A welding gun hangs on six M10 screws that must not touch the steel flange above it, or stray weld current at up to 12 V finds a way into the stand. Each screw passes a 14 mm hole in that 15 mm thick flange and bears on a steel washer of 20 mm outside diameter and 2 mm thickness; the part keeps screw and washer off the steel, takes about 10 kN of clamping force, and has 16 mm of room round the screw's axis before it meets a weld seam. With six to a machine, 150 are needed a year.

Twelve volts need hardly any thickness, so strength and handling set the sizes. Phenolic laminate bears steady pressure without creeping as a soft plastic would. It turns cleanly from rod, and 150 a year don't repay a mould.

The 13.8 mm sleeve has a 10.2 mm bore. That leaves 0.1 mm all round to both hole and screw, and a wall of 1.8 mm. It is 14 mm long, 1 mm short of the flange's thickness, so it never bottoms and the collar always takes the clamping force.

The collar is 4 mm thick and 22 mm across, which keeps its rim 1 mm outside the washer. Between the 14 mm hole and the washer's edge 160 mm² carry the load: 10,000 / 160 = 63 MPa.

CAD program (CadQuery, mm):

```python
"""Insulating bush."""

import cadquery as cq

HANGER_FLANGE_T = 15

result = (
    cq.Workplane("XY")
    .circle(22 / 2)
    .extrude(4)
    .faces(">Z")
    .chamfer(0.5)
    .copyWorkplane(cq.Workplane("XY"))
    .circle(13.8 / 2)
    .extrude(1 - HANGER_FLANGE_T)
    .faces("<Z")
    .chamfer(0.5)
    .copyWorkplane(cq.Workplane("XY", origin=(0, 0, 4)))
    .hole(10.2)
)
```
